- Holds a tiny camera that turns over the top edge of a screen head, to look forward or back. Datum: middle of the turning axis; y toward the lens, z the way it looks.
- Fork: right lug's face at x = 5.8, left at -5.8. A 4 mm spacer comes through the left lug to x = -5.6 and presses with 9 N. A 2 mm screw is the pivot.
- Friction wanted: 6 to 9 N mm, at a coefficient of 0.3.
- Raised, it must stop 5 degrees forward of the head, against a plate edge 0.5 mm below the axis and 2.3 mm ahead of it.
- Camera: 8 x 8 x 3.8 mm, lens centre at y = 13.4, lens shoulder 6.6 mm across. Its flex, 0.07 mm thick, runs down to a drum of radius 1.85 and width 6.9 mm on the axis.
- A separate cover, 1 mm thick, closes the back and carries the drum.
- With the head stored flat and the camera turned over, a surface lies 7.4 mm ahead of the axis.
- 3,000 a year.

Everything round the axis shares a barrel of 2.9 mm radius: pivot, drum, flex and stop. In front the barrel is full, and its edge lands on the head's plate when the pod is raised. Behind, it is cut back to 2.1 mm.

The barrel's core runs from the spacer to the right lug. Its end faces rub between radii of 1.4 and 1.8 mm: 2 x 0.3 x 9 N x 1.6 mm = 8.6 N mm. A hood of 2 mm radius covers the drum and leaves 0.15 mm for the 0.07 mm flex, so no cable shows from the front while the camera is raised. From behind, about 1 mm of it shows below the drum, where it enters the head. A 7 mm channel with a rounded turn leads the flex down the neck.

The camera sits in a round pod 13.8 mm across, where four ribs centre it with 0.1 mm of play behind a 1.1 mm front wall. The lens opening is 7.4 mm at its mouth. Such thin walls with a load on them suit moulded PC-ABS. Two slides draw the bore.

The part in build123d (millimetres):

```python
"""Pod body. Its origin lies on the flip axis."""

from build123d import *

POD_LEAN = 5  # the raised pod leans forward of the head, on its stop
DRAFT = 1
RIB_DRAFT = 0.5
PLAY = 0.1  # between mouldings that locate each other
LEAD_IN = 0.3
THRUST_T = 0.2
FLIP_PACK = (6, 0.1, 0.9)  # 0.45 of squeeze gives 9 N
FLIP_SPACER_LENGTH = 2  # slides in the left lug, so that the light springs needn't bend the fork
HINGE_SPAN = 41.8  # fold axis to flip axis
HINGE_Y = HINGE_SPAN / 2
KNUCKLE_R, KNUCKLE_CORE_R, PIVOT_BORE = 2.9, 2.1, 2.2
LUG_IN = 5.8
PIVOT_HEAD_X = -8.7
COVER_H = 40.8
COVER_EDGE = HINGE_Y - COVER_H / 2  # from the flip axis down to the top edge of the head's plate, which is COVER_H high
POD_R, POD_Y, POD_FRONT, POD_BACK = 6.9, 13.4, 4, -KNUCKLE_CORE_R
POD_EDGE_R, POD_BACK_EDGE_R = 0.6, 0.3
NECK_W, NECK_FRONT, NECK_EDGE_R, LENS_OPENING = 10.6, 0.3, 0.5, 7.4
BARREL_RIGHT = LUG_IN - LEAD_IN
CORE_LEFT = PIVOT_HEAD_X + FLIP_PACK[2] + THRUST_T + FLIP_SPACER_LENGTH  # the barrel's core ends on the spacer, clear of the left lug
POD_ROOM_R, POD_WALL, POD_RIM, POD_COVER_T = 5.4, 1.1, 0.95, 1
GATE_ROOM, GATE_LAND = 0.6, 0.3  # a flat on the cover keeps a gate's vestige of 0.5 off the rebate's wall, and still lies on the ledge
GATE_FLAT_Y = POD_Y + POD_R - POD_RIM - GATE_ROOM
TONGUE_END = 3.2  # where the pod's cover ends above the axis
CHANNEL_W, CHANNEL_DEPTH, HOOD_R, TURN_R = 7, 0.4, 2, 0.55  # the tail's way
CAMERA_W = 8
CAMERA_PLAY = 0.2


def across(x):
    """A sketch plane square to the hinges: its x is the piece's y, its y the piece's z."""
    return Plane.YZ.offset(x)


def pod_cover_outline(play):
    with BuildSketch(mode=Mode.PRIVATE) as outline:
        with Locations((0, POD_Y)):
            Circle(POD_R - POD_RIM + play)
            Rectangle(CHANNEL_W + 2 * (0.5 + play), POD_Y - TONGUE_END + play, align=(Align.CENTER, Align.MAX))
    return outline.sketch


ledge = POD_BACK + POD_COVER_T
stop = Rot(0, 0, -POD_LEAN) * Pos(-COVER_EDGE, 0)  # the top edge of the head's plate, seen along the axis
with BuildPart() as pod:
    with BuildSketch(Plane.XY.offset(POD_BACK)):
        with Locations((0, POD_Y)):
            Circle(POD_R)
    extrude(amount=POD_FRONT - POD_BACK, taper=RIB_DRAFT + 0.2)
    fillet(pod.edges().sort_by(Axis.Z)[-1], POD_EDGE_R)
    fillet(pod.edges().sort_by(Axis.Z)[0], POD_BACK_EDGE_R)
    with BuildSketch(Plane.XZ) as neck:
        with Locations((0, POD_BACK)):
            Rectangle(NECK_W, NECK_FRONT - POD_BACK, align=(Align.CENTER, Align.MIN))
        fillet(neck.vertices().group_by(Axis.Y)[-1], NECK_EDGE_R)
    extrude(amount=-POD_Y)

    # Barrel: full in front, where its edge is the raised stop; relieved behind
    with BuildSketch(across(-NECK_W / 2)):
        Circle(KNUCKLE_R)
        with Locations(stop):
            Rectangle(KNUCKLE_R, 3 * KNUCKLE_R, align=(Align.MAX, Align.CENTER), mode=Mode.SUBTRACT)
        Rectangle(2 * KNUCKLE_R, KNUCKLE_R, align=(Align.CENTER, Align.MAX), mode=Mode.SUBTRACT)
    extrude(amount=NECK_W / 2 + BARREL_RIGHT)
    with BuildSketch() as core:  # is chamfered to enter the fork, and rubs on the spacer and the right lug
        with Locations((CORE_LEFT, 0)):
            Rectangle(LUG_IN - CORE_LEFT, KNUCKLE_CORE_R, align=(Align.MIN, Align.MAX))
        chamfer(core.vertices().group_by(Axis.Y)[0], LEAD_IN)
    revolve(axis=Axis.X)
    with BuildSketch(across(0)):
        Circle(PIVOT_BORE / 2)
    extrude(amount=LUG_IN, both=True, mode=Mode.SUBTRACT)
    chamfer([e for e in pod.edges().filter_by(GeomType.CIRCLE) if abs(e.radius - PIVOT_BORE / 2) < 0.01], LEAD_IN)

    # The tail's way: a channel down the neck, a rounded turn, and a hood over the cover's drum
    with BuildSketch(across(0)) as tail_way:
        Circle(HOOD_R)
        with Locations(stop):
            Rectangle(KNUCKLE_R, 3 * KNUCKLE_R, align=(Align.MAX, Align.CENTER))
        with Locations((0, POD_BACK)):
            Rectangle(2 * HOOD_R, -POD_BACK, align=(Align.CENTER, Align.MIN))
            Rectangle(POD_Y, POD_COVER_T + CHANNEL_DEPTH, align=(Align.MIN, Align.MIN))
        fillet(tail_way.vertices().sort_by_distance((HOOD_R, ledge + CHANNEL_DEPTH))[0], TURN_R)
    extrude(amount=CHANNEL_W / 2, both=True, mode=Mode.SUBTRACT)

    # The camera's pocket with room for its corners and four ribs, and the rebate for the cover
    with BuildSketch(Plane.XY.offset(POD_BACK)):
        add(pod_cover_outline(0))
    extrude(amount=POD_COVER_T, mode=Mode.SUBTRACT)
    with BuildSketch(Plane.XY.offset(ledge)):
        with Locations((0, POD_Y)):
            Circle(POD_ROOM_R)
            RectangleRounded(CAMERA_W + 2 * CAMERA_PLAY, CAMERA_W + 2 * CAMERA_PLAY, 0.4)
        split(bisect_by=Plane.XZ.offset(GATE_LAND - GATE_FLAT_Y))
    extrude(amount=POD_FRONT - POD_WALL - ledge, taper=DRAFT, mode=Mode.SUBTRACT)
    with BuildSketch(Plane.XY.offset(POD_FRONT - POD_WALL)):
        with Locations((0, POD_Y)):
            with PolarLocations(CAMERA_W / 2 + PLAY, 4):
                Rectangle(1.6, 1, align=(Align.MIN, Align.CENTER))
    extrude(amount=-2.5)
    with Locations((0, POD_Y, POD_FRONT)):
        CounterSinkHole(LENS_OPENING / 2 - 0.15, LENS_OPENING / 2, POD_WALL, 90)

result = pod.part
```
